Front and rear axles of a solar toy step along on three-footed wheels, the same piece on both flanks, 400,000 a year; left and right must step out of time. In mm from the flank, the hexagon axle, 2 across flats, stands 7 out. On the left a 15-tooth gear, module 0.9, 20°, shifted by +0.15, lies 10.6 from the axle with its face from 2.5 to 4.9, and should turn this piece at 15/8 of its speed. Feet 4.6 wide run from 6.2 to 10.8, add 4.6 to the radius and should tread at 14.3; their sockets are 2.4 bores, ribbed to 2.2 and 3.05 deep, with a 1.4 key slot toward the body. Other feet sweep past from 12.9, and stall torque is 6 mN m.

The ratio gives 8 teeth, and I mould that pinion and the leg as one piece in ABS, so a child can't lose their timing. It is drawn along the axle, with 4.1 mm of pinion behind the spokes.

A tread at 14.3 less a 4.6 foot puts the spokes' shoulders at 9.7. If one spoke takes the full 6 N mm, a section of 2.4 × 3.8 sees about 2 MPa. Each spoke ends in a 2.3 peg, 2.9 long, with a 1.3 key on the body side.

The hexagon socket is turned 24° from the first spoke. The same piece facing the other way on the axle then stands 48° off, which gives the alternate step from one tool. One flat further round it also goes on, but only 12° off and nearly in step, so the leaflet must show the right leg's spokes near the middle of the left one's gaps before it is pushed home. The socket is 6.7 deep, with crush ribs over the last 4. A 2.4 hole from outside lightens the hub, whose nose stays 0.6 short of the passing feet.

The part in CadQuery (millimetres):

```python
"""Corner leg, from the middle of its spokes, 8.5 outside the flank: Z points away from the body, the first spoke lies along X.

FLANK, HUB_START, GEAR_START and CORNER_PLANE count from the middle of the body.
"""

import math
import cadquery as cq

DRAFT = 1
CORE_DRAFT = 0.6  # on ribs, posts and hubs
RIB = 1.0
LEAD_IN = 0.3
SLIP, PRESS = 0.1, 0.1  # a socket is SLIP larger than its pin, and PRESS smaller over its ribs, which a thumb's push crushes
CRUSH_W = 0.25
FLANK = 11.5  # half the width
AXLE_AF = 2
AXLE_HOLE = 2.5
AXLE_L = 37
HUB_START = FLANK + 0.3
CORNER_PLANE = 20
HUB_D, HUB_NOSE, HUB_EDGE, HUB_CORE_D = 4.7, 3.8, 0.7, 2.4
HEX_RIB_L = 4
HEX_TURN = 24  # of the socket against the first spoke: it times the right legs against the left
SPOKES, SPOKE_W, SPOKE_DEPTH, SPOKE_R, SPOKE_PARTING = 3, 2.4, 3.8, 9.7, -1.3
PEG_D, PEG_L, KEY_W, KEY_DEPTH = 2.3, 2.9, 1.3, 1.7
PRESSURE_ANGLE = 20
LEG_PINION = (0.9, 8, 0.1, 0.14, 1.0, 1.25)
GEAR_START = 14
LEG_PINION_TURN = 27.5  # of a tooth against the first spoke


def toward(point, distance, angle):
    return point[0] + distance * math.cos(math.radians(angle)), point[1] + distance * math.sin(math.radians(angle))


def slope(degrees):
    return math.tan(math.radians(degrees))


def half_tooth(gear, radius, inset=0):
    """Half the angle that a tooth takes up at this radius, in degrees."""
    module, teeth, shift, thinning = gear[:4]
    pitch = module * teeth / 2
    base = pitch * math.cos(math.radians(PRESSURE_ANGLE))
    thickness = module * (math.pi / 2 + 2 * shift * slope(PRESSURE_ANGLE)) - thinning - 2 * inset
    roll = math.acos(min(base / radius, 1))
    return math.degrees(thickness / (2 * pitch) + slope(PRESSURE_ANGLE) - math.radians(PRESSURE_ANGLE) - math.tan(roll) + roll)


def gear_outline(gear, z, inset=0, turn=0):
    """A spur gear with one tooth at the angle turn; inset shrinks it all round, for draft."""
    module, teeth, shift, _, addendum, dedendum = gear
    pitch = module * teeth / 2
    tip, root = pitch + module * (addendum + shift) - inset, pitch - module * (dedendum - shift) - inset
    foot = pitch * math.cos(math.radians(PRESSURE_ANGLE))
    radii = (root, foot, (2 * foot + tip) / 3, tip)
    outline = cq.Workplane("XY", origin=(0, 0, z))
    for tooth in range(teeth):
        middle = turn + 360 * tooth / teeth
        up, down = ([toward((0, 0), r, middle + side * half_tooth(gear, r, inset)) for r in radii] for side in (-1, 1))
        outline = outline.lineTo(*up[0]) if tooth else outline.moveTo(*up[0])
        outline = (
            outline.lineTo(*up[1])
            .threePointArc(up[2], up[3])
            .lineTo(*down[3])
            .threePointArc(down[2], down[1])
            .lineTo(*down[0])
        )
    return outline.close()


def peg_outline(x, inset=0):
    """A round peg with a key on its underside."""
    radius, side = PEG_D / 2 - inset, KEY_W / 2 - inset
    corner = -math.sqrt(radius**2 - side**2)
    return (
        cq.Workplane("YZ", origin=(x, 0, 0))
        .moveTo(side, corner)
        .threePointArc((0, radius), (-side, corner))
        .lineTo(-side, inset - KEY_DEPTH)
        .lineTo(side, inset - KEY_DEPTH)
        .close()
    )


def hex_prism(across_flats, start, end):
    """A hexagon bar along Z, with a corner on X."""
    across_corners = across_flats / math.cos(math.radians(30))
    return cq.Workplane("XY", origin=(0, 0, start)).polygon(6, across_corners).extrude(end - start)


def hex_socket(start, end, turn=0):
    """The socket for a hexagon axle, from its mouth upward, with a lead-in, and ribs at its floor."""
    ribs = (
        cq.Workplane("XY", origin=(0, 0, end - HEX_RIB_L))
        .polarArray(AXLE_AF / 2, 30, 360, 3)
        .rect(2 * LEAD_IN, CRUSH_W)
        .extrude(HEX_RIB_L)
        .cut(hex_prism(AXLE_AF - PRESS, end - HEX_RIB_L, end))
    )
    lead_in = cq.Solid.makeCone((AXLE_HOLE + SLIP) / 2, AXLE_AF / 2 - 0.2, 2 * LEAD_IN, cq.Vector(0, 0, start))
    return (
        hex_prism(AXLE_AF + SLIP, start, end)
        .cut(ribs)
        .union(cq.Workplane(obj=lead_in))
        .rotate((0, 0, 0), (0, 0, 1), turn)
    )


def core_hole(diameter, mouth, floor):
    """A drafted hole that only takes the mass out of a post or shank."""
    depth = mouth - floor
    cone = cq.Solid.makeCone(diameter / 2, diameter / 2 - depth * slope(DRAFT), depth, cq.Vector(0, 0, mouth), cq.Vector(0, 0, -1))
    return cq.Workplane(obj=cone)


def leg(hub_start, axle_end):
    half, lean = SPOKE_W / 2, slope(DRAFT) * (SPOKE_DEPTH / 2 - SPOKE_PARTING)
    under = SPOKE_PARTING + SPOKE_DEPTH / 2
    peg_end = SPOKE_R + PEG_L
    peg_tip = cq.Solid.makeLoft([peg_outline(peg_end - LEAD_IN).val(), peg_outline(peg_end, LEAD_IN * slope(35)).val()])
    spoke = (
        cq.Workplane("YZ")
        .polyline([(-half + under / 1.5, -SPOKE_DEPTH / 2), (half - under / 1.5, -SPOKE_DEPTH / 2), (half, SPOKE_PARTING),
                   (half - lean, SPOKE_DEPTH / 2), (lean - half, SPOKE_DEPTH / 2), (-half, SPOKE_PARTING)])
        .close()
        .extrude(SPOKE_R)
        .edges("|X and >Z")
        .fillet(0.7)
        .union(peg_outline(SPOKE_R).extrude(PEG_L - LEAD_IN))
        .union(cq.Workplane(obj=peg_tip))
    )
    wheel = (
        cq.Workplane("XZ")
        .polyline([(0, hub_start), (HUB_D / 2 - (SPOKE_PARTING - hub_start) * slope(CORE_DRAFT), hub_start), (HUB_D / 2, SPOKE_PARTING),
                   (HUB_D / 2 - (HUB_NOSE - SPOKE_PARTING) * slope(CORE_DRAFT), HUB_NOSE), (0, HUB_NOSE)])
        .close()
        .revolve(360, (0, 0, 0), (0, 1, 0))
        .faces(">Z")
        .edges()
        .fillet(HUB_EDGE)
    )
    for i in range(SPOKES):
        wheel = wheel.union(spoke.rotate((0, 0, 0), (0, 0, 1), 360 * i / SPOKES))
    return wheel.cut(core_hole(HUB_CORE_D, HUB_NOSE, axle_end + RIB))


hub_start, axle_end, pinion_start = HUB_START - CORNER_PLANE, AXLE_L / 2 - CORNER_PLANE, GEAR_START - CORNER_PLANE
narrowing = (SPOKE_PARTING - pinion_start) * slope(CORE_DRAFT)
pinion = cq.Solid.makeLoft(
    [gear_outline(LEG_PINION, z, inset, LEG_PINION_TURN).val() for inset, z in ((narrowing, pinion_start), (0, SPOKE_PARTING))],
    True,
)

result = (
    leg(hub_start, axle_end)
    .union(cq.Workplane(obj=pinion))
    .cut(hex_socket(hub_start, axle_end, HEX_TURN))
)
```
